A bench grinder's motor needs a permanent plate for its ratings and safety text, on the outside of a round aluminium housing 114 mm across and 140 mm long. Measured from the middle of the housing's length, and in degrees from the rear over the top, the housing has 2.8 mm pilot holes for 3.5 mm tapping screws at 51 mm to either side, at 51 and 147 degrees; a warning label begins at 153 degrees. The wall gets warm, grit and oily hands rub over the text for years, and 20,000 are needed a year.

The text has to outlast grit and heat, so this is a metal plate: aluminium 5052-H32, 0.8 mm thick. It is blanked flat with its holes and then rolled to the housing's 57 mm radius, which sheet this thin takes easily. Ink on bare aluminium would rub off under grit and oily hands, so the ratings and safety text are etched about 0.1 mm deep and filled flush with baked enamel while the sheet is flat. Rolling then stretches the outer face by only 0.7%, which the enamel follows. The text goes to the etcher as flat artwork, and the model shows the sheet without it.

It is 114 mm long and runs from 46 to 152 degrees, about 105 mm round the wall. That gives a large field for text and ends 1 degree, or 1 mm, short of the label. The four screws sit in the corners, where they hold down the edges that would spring away after rolling.

The holes are 4 mm for 3.5 mm screws, so 0.25 mm a side takes up scatter in the rolling and the drilled pilots. Each hole's centre is 6 mm from the plate's end and 5 mm from its long edge, which leaves about 3 mm of metal at the long edges.

The model, in CadQuery:

```python
"""Rating plate."""

import math

import cadquery as cq

HOUSING_R = 57
PLATE_L, PLATE_T, PLATE_ARC = 114, 0.8, (46, 152)   # rating plate, degrees from the rear
PLATE_SCREWS = [(x, a) for x in (-51, 51) for a in (PLATE_ARC[0] + 5, PLATE_ARC[1] - 5)]
PLATE_HOLE = 4


def radial(z, angle, r):
    """A place on the housing's wall, with Z pointing out of it."""
    c, s = math.cos(math.radians(angle)), math.sin(math.radians(angle))
    return cq.Plane(origin=(r * c, r * s, z), xDir=(0, 0, -1), normal=(c, s, 0))


def sheet(length, thickness, arc):
    """A sheet that lies on the housing between two angles."""
    return (
        cq.Workplane("XZ")
        .moveTo(HOUSING_R + thickness / 2, 0)
        .rect(thickness, length)
        .revolve(arc[1] - arc[0], (0, 0, 0), (0, 1, 0))
        .rotate((0, 0, 0), (0, 0, 1), arc[0])
    )


# The text is etched and filled flush in the flat sheet, from artwork of its own.
plate = sheet(PLATE_L, PLATE_T, PLATE_ARC)
for z, a in PLATE_SCREWS:
    plate = plate.cut(
        cq.Workplane(radial(z, a, HOUSING_R)).circle(PLATE_HOLE / 2).extrude(2, both=True)
    )

result = plate
```
